Please design the contact through which a docking station charges our cleaning robot. Each robot has two, so 8,000 a year.

The station's sprung contacts press and wipe on a face 31 wide and 16 high. That face must stand 1.6 mm proud of the robot's rear panel, which is ABS, 3 mm thick, and can be pierced as you need. Behind the panel 20 mm are free, and a lead arrives there from inside. The current is 13.5 A for about two hours, several times a day. The rear face gets splashed with dirty water and wiped with cleaning agents. The edges must not catch a cloth.

What matters is a flat, conducting face that stays bright, and a way through the panel for the current. A strip of 0.8 mm brass does both: it is folded into a shallow U, with the 31 by 16 face in front and a leg at each end. At 8,000 a year a progressive die suits it. Nickel plating keeps the wet face from tarnishing.

The legs have the face's full height of 16, so either one carries 13.5 A through 12.8 mm², about 1 A/mm², and stays cool. One ends 11 behind the face. With 1.6 in front of the panel and 3 in it, that leaves 6.4 inside. Solder would heat the brass right down to the ABS and soften it, and a lead soldered on beforehand does not pass through the slot. So the lead is pushed on, with a flag receptacle, and its tab needs a length of 8, which is 1.6 more than that leg has inside. The other leg therefore ends 13 behind the face, and its last 8 are narrowed to a tab 6.3 wide. The tab's 5 mm² carries the 13.5 A at 2.7 A/mm², which is still easy over so short a length. The pad also fits its slots turned half round, so the tab can lie at whichever end has more room.

The bends have an inner radius of 0.8, equal to the sheet, which brass folds without cracking. They also round the two upright edges that a cloth would meet. The top and bottom edges, if they stayed as cut with a gap of 0.8 behind them, would still catch a loose thread. So both are freed of burrs and rounded to 0.3 at the front before plating, and the rounding runs on round the bends and down the legs. The gap of 0.8 is filled, flush with the edges, with the adhesive that bonds the legs. The legs sit in two slots in the panel and are bonded there.

The model, in CadQuery:

```python
"""Charging pad, lying face up: the contact face is centred on the origin at z = 0, its height runs along y, and the panel's outer face is at z = -1.6."""

import cadquery as cq

PAD_W = 31
PAD_H = 16
PAD_SHEET = 0.8

PAD_LEG, PAD_BEND_R, PAD_EDGE_R = 11, 0.8, 0.3
TAB_LEG, TAB_W, TAB_L = 13, 6.3, 8  # the longer leg ends in a tab for the lead's push-on receptacle

outer = PAD_W / 2
inner = outer - PAD_SHEET
outer_r = PAD_BEND_R + PAD_SHEET
shoulder = TAB_L - TAB_LEG

contact = (
    cq.Workplane("XZ")
    .moveTo(-outer, -PAD_LEG)
    .lineTo(-outer, -outer_r)
    .tangentArcPoint((outer_r, outer_r))
    .lineTo(outer - outer_r, 0)
    .tangentArcPoint((outer_r, -outer_r))
    .lineTo(outer, shoulder)
    .lineTo(inner, shoulder)
    .lineTo(inner, -outer_r)
    .tangentArcPoint((-PAD_BEND_R, PAD_BEND_R))
    .lineTo(-inner + PAD_BEND_R, -PAD_SHEET)
    .tangentArcPoint((-PAD_BEND_R, -PAD_BEND_R))
    .lineTo(-inner, -PAD_LEG)
    .close()
    .extrude(PAD_H / 2, both=True)
    .edges("|X and >Z")
    .fillet(PAD_EDGE_R)  # for the cloth; adhesive fills the gap behind the face
)

tab = cq.Workplane("XY", origin=(outer - PAD_SHEET / 2, 0, -TAB_LEG)).box(
    PAD_SHEET, TAB_W, TAB_L, centered=(True, True, False)
)

result = contact.union(tab)
```
